- Body of a plasma gun: holds air at 2 bar round a live core, and carries the arc's return current (0.8 A) from the barrel to a bonding screw.
- Datum: gun axis; z up from the nozzle's mouth.
- Barrel, from below: 26 mm outside to z 87, 22.94 pilot to z 101 with an O-ring at z 90, then M20 x 1 to z 111. It must stay put when the nozzle is unscrewed.
- Insulator: 45.5 mm flange standing at z 112, three M3 screws at radius 18, 60/180/300°.
- Cap: joint at z 174, spigot 45.94 x 8 with an O-ring; air arrives at radius 29, -20°, through a 5 x 1.5 O-ring sunk in the joint. Three M3 screws at radius 29.5, 40/160/295°; a bonding screw, M4, at radius 29, 70°.
- Mount behind: flat face 33 mm from the axis, 3 mm dowels at z 120 and 150, M4 screws at x ±7, z 124 and 146.
- An earth wire needs its own screw.
- Tool load 30 N. 200 a year.

Pressure first: 2 bar on the 46 mm bore lifts the cap with 332 N, or 111 N on each M3 screw, which is easy. The 12 mm wall is there for what runs in it. Outside diameter is 70 mm, enough for the cap's screws and a 4 mm air hole at radius 29.

That air hole drops into a groove at z 156 to 160, which opens to the bore. The mount's M4 threads are blind, because a through-hole would leak. An M4 lock screw from the front at z 107 bears on the barrel's thread. Its hole has to go through, and that thread is under pressure down to the barrel's O-ring, so the screw goes in with thread sealant. The earth wire has its own thread at z 108.5, below the pressurised bore.

It is turned from a 6061 slug at both ends, then flatted and drilled. A cone narrows the foot to the barrel. The body is anodised black, but its threads are masked, as the barrel's and the bonding screw's carry the current. A notch in the rim lets a blade lift the cap against its O-ring.

CAD program (build123d, mm):

```python
"""Gun housing."""

import math
from dataclasses import dataclass
from build123d import *

PITCH = {2: 0.4, 2.5: 0.45, 3: 0.5, 4: 0.7, 5: 0.8, 6: 1, 8: 1.25}
TAP_DRILL = {2: 1.6, 2.5: 2.05, 3: 2.5, 4: 3.3, 5: 4.2, 6: 5, 8: 6.8}
CLEARANCE = {2: 2.2, 2.5: 2.7, 3: 3.4, 4: 4.5, 5: 5.5, 6: 6.6, 8: 9}
COUNTERBORE = {3: 6, 4: 7.5, 5: 9.5, 6: 11}
SUNK_HEAD = 2.24  # ISO 10642: head over thread diameter
DRILL_POINT = 118
LEAD_IN = 0.5
REAM_STOCK, REAM_RUN_OUT, DOWEL_FIT = 0.2, 0.6, 0.02
UP = (0, 0, 1)
RIGHT = (1, 0, 0)
BACK = (0, 1, 0)
FRONT = (0, -1, 0)


@dataclass(frozen=True)
class Holes:
    """Like holes, with their mouths `at` on a face that looks along `way`."""
    at: tuple
    way: tuple
    d: float
    depth: float
    through: bool = True
    screw: float = 0  # size of the screw that it takes
    thread: float = 0  # tapped depth
    pitch: float = 0
    recess: float = 0  # depth of the counterbore
    sunk: bool = False
    flat: bool = False  # a blind hole with a flat floor
    fit: bool = False  # reamed or bored, H7
    run_out: float = REAM_RUN_OUT  # of the drill, beyond a blind reamed hole


def tapped(size, at, way, engaged, flat=False, sunk=False):
    """Blind threads for a screw that enters by `engaged`."""
    thread = math.ceil((engaged + 1.5 * PITCH[size]) * 10) / 10
    return Holes(tuple(at), way, TAP_DRILL[size], round(thread + 1.5 * PITCH[size] + 0.1, 1), False, size, thread, PITCH[size], sunk=sunk, flat=flat)


def tapped_through(size, at, way, depth, pitch=0):
    return Holes(tuple(at), way, size - pitch if pitch else TAP_DRILL[size], depth, True, size, depth, pitch or PITCH[size])


def reamed(d, at, way, depth, through=True, press=False, run_out=REAM_RUN_OUT):
    """Holes for ISO 2338 m6 dowels: a press fit or a slip fit."""
    return Holes(tuple(at), way, d - DOWEL_FIT if press else d + DOWEL_FIT, depth, through, fit=True, run_out=run_out)


def point_of(d):
    return d / 2 / math.tan(math.radians(DRILL_POINT / 2))


def hole_form(h):
    """The room of one hole, from its mouth at the origin down."""
    r = h.d / 2
    if h.thread:
        mouth = [(SUNK_HEAD * h.screw / 2, 0), (h.screw / 2, (1 - SUNK_HEAD) * h.screw / 2)] if h.sunk else [(h.screw / 2, 0)]
        side = [*mouth, (h.screw / 2, -h.thread)] + ([] if h.through else [(r, -h.thread), (r, -h.depth)])
    elif h.recess:
        side = [(COUNTERBORE[h.screw] / 2, 0), (COUNTERBORE[h.screw] / 2, -h.recess), (r, -h.recess), (r, -h.depth)]
    elif h.sunk:
        side = [(SUNK_HEAD * h.screw / 2, 0), (r, r - SUNK_HEAD * h.screw / 2), (r, -h.depth)]
    elif h.fit and h.flat:
        side = [(r + LEAD_IN, 0), (r, -LEAD_IN), (r, -h.depth)]
    elif h.fit and not h.through:
        side = [(r, 0), (r, -h.depth), (r - REAM_STOCK / 2, -h.depth), (r - REAM_STOCK / 2, -h.depth - h.run_out)]
    else:
        side = [(r, 0), (r, -h.depth)]
    return turned([(0, 0), *side, (0, side[-1][1] - (0 if h.through or h.flat else point_of(2 * side[-1][0])))])


def drill(holes):
    """Cuts a table of holes into the part that is being built."""
    for h in holes.values():
        form = hole_form(h)
        with Locations(*[facing(p, h.way) for p in h.at]):
            add(form, mode=Mode.SUBTRACT)


def facing(point, way, x=None):
    return Plane(origin=point, z_dir=way, x_dir=x or (BACK if abs(way[0]) > 0.9 else RIGHT)).location


def outline(corners):
    """A closed sketch through (x, y) or (x, y, corner radius)."""
    with BuildSketch() as sketch:
        Polygon(*[c[:2] for c in corners], align=None)
        for x, y, radius in (c for c in corners if len(c) > 2):
            fillet(sketch.vertices().sort_by_distance((x, y, 0))[0], radius)
    return sketch.sketch


def turned(profile):
    """A solid of revolution about z, from (radius, z) corners."""
    with BuildPart() as part:
        revolve(Plane.XZ * outline(profile), Axis.Z)
    return part.part


def raised(corners, z0, z1, mode=Mode.ADD, plane=Plane.XY):
    extrude(plane.offset(z0) * outline(corners), amount=z1 - z0, dir=plane.z_dir, mode=mode)


def box(x0, x1, y0, y1, radius=0):
    return [(x, y, radius) if radius else (x, y) for x, y in ((x0, y0), (x1, y0), (x1, y1), (x0, y1))]


def polar(radius, angles, z, centre=(0, 0)):
    return [(centre[0] + radius * math.cos(math.radians(a)), centre[1] + radius * math.sin(math.radians(a)), z) for a in angles]


LOCATOR_D = 3
LOCATOR_PROUD = 4


def located(at, way):
    """Blind holes that slip over the gun mount's dowels."""
    return reamed(LOCATOR_D, at, way, LOCATOR_PROUD + 0.5, through=False)


GUN_D = 70
GUN_FLAT = 33
GUN_FLANGE_H = 52
GUN_FLANGE_Z = 140
BARREL_D = 26
HOUSING_Z, HOUSING_CONE_TOP, HOUSING_FLOOR, HOUSING_TOP, HOUSING_BORE = 87, 104, 112, 174, 46
GUN_THREAD = 20
BARREL_PILOT = 23
BARREL_PILOT_TOP = 101
BARREL_LOCK_Z = 107
BARREL_LOCK_THREAD = 10
AIR_RADIUS, AIR_ANGLE, AIR_GROOVE, AIR_SEAL = 29, -20, (57, 156, 160), (8, 1.2)
CAP_SCREWS = (29.5, (40, 160, 295))  # uneven, so that the cap fits only with its barb over the air hole
LINK_SCREW = polar(29, [70], 0)[0][:2]
PRY_D, PRY_DEPTH, PRY_REACH, PRY_ANGLE = 10, 1.5, 3, 260  # a notch for lifting the cap
INSULATOR_SCREWS, GUN_EARTH_Z = (18, (60, 180, 300)), 108.5
GUN_SCREWS = (7, (-16, 6))
GUN_DOWELS = (-20, 10)
HOUSING_OUTSIDE = [(BARREL_D / 2 + 1, HOUSING_Z), (GUN_D / 2, HOUSING_CONE_TOP), (GUN_D / 2, HOUSING_TOP - 0.3), (GUN_D / 2 - 0.3, HOUSING_TOP)]
HOUSING_INSIDE = [(HOUSING_BORE / 2 + 0.6, HOUSING_TOP), (HOUSING_BORE / 2, HOUSING_TOP - 1.5), (HOUSING_BORE / 2, AIR_GROOVE[2]), (AIR_GROOVE[0] / 2, AIR_GROOVE[2]), (AIR_GROOVE[0] / 2, AIR_GROOVE[1]),
                  (HOUSING_BORE / 2, AIR_GROOVE[1]), (HOUSING_BORE / 2, HOUSING_FLOOR), (GUN_THREAD / 2, HOUSING_FLOOR), (GUN_THREAD / 2, BARREL_PILOT_TOP + 0.5),
                  (BARREL_PILOT / 2, BARREL_PILOT_TOP + 0.5), (BARREL_PILOT / 2, HOUSING_Z + 1), (BARREL_PILOT / 2 + 0.4, HOUSING_Z)]
HOUSING_SEAT = (HOUSING_CONE_TOP - 4, GUN_FLANGE_Z + GUN_FLANGE_H / 2 + 0.1)
BARREL_LOCK_WAY = (GUN_D - GUN_THREAD) / 2 - BARREL_LOCK_THREAD
HOUSING_HOLES = {"air": Holes(tuple(polar(AIR_RADIUS, [AIR_ANGLE], HOUSING_TOP)), UP, 4, HOUSING_TOP - AIR_GROOVE[1] - 1, through=False),
                 "seal": Holes(tuple(polar(AIR_RADIUS, [AIR_ANGLE], HOUSING_TOP)), UP, *AIR_SEAL, through=False, flat=True),
                 "pry": Holes(tuple(polar((GUN_D + PRY_D) / 2 - PRY_REACH, [PRY_ANGLE], HOUSING_TOP)), UP, PRY_D, PRY_DEPTH, through=False, flat=True),
                 "cap": tapped(3, polar(*CAP_SCREWS, HOUSING_TOP), UP, 7),
                 "link": tapped(4, [(*LINK_SCREW, HOUSING_TOP)], UP, 5.5),
                 "dowels": located([(0, GUN_FLAT, GUN_FLANGE_Z + z) for z in GUN_DOWELS], BACK),
                 "insulator": tapped(3, polar(*INSULATOR_SCREWS, HOUSING_FLOOR), UP, 6),
                 "lock way": Holes(((0, -GUN_D / 2, BARREL_LOCK_Z),), FRONT, CLEARANCE[4], BARREL_LOCK_WAY, through=False),
                 "lock": tapped_through(4, [(0, BARREL_LOCK_WAY - GUN_D / 2, BARREL_LOCK_Z)], FRONT, BARREL_LOCK_THREAD + 0.3),
                 "earth": tapped(4, [(0, GUN_FLAT, GUN_EARTH_Z)], BACK, 5),
                 "flange": tapped(4, [(s * GUN_SCREWS[0], GUN_FLAT, GUN_FLANGE_Z + z) for z in GUN_SCREWS[1] for s in (1, -1)], BACK, 5)}

with BuildPart() as housing:
    revolve(Plane.XZ * outline(HOUSING_OUTSIDE + HOUSING_INSIDE), Axis.Z)
    raised(box(-GUN_D / 2, GUN_D / 2, GUN_FLAT, GUN_D), *HOUSING_SEAT, Mode.SUBTRACT)
    drill(HOUSING_HOLES)

result = housing.part
```
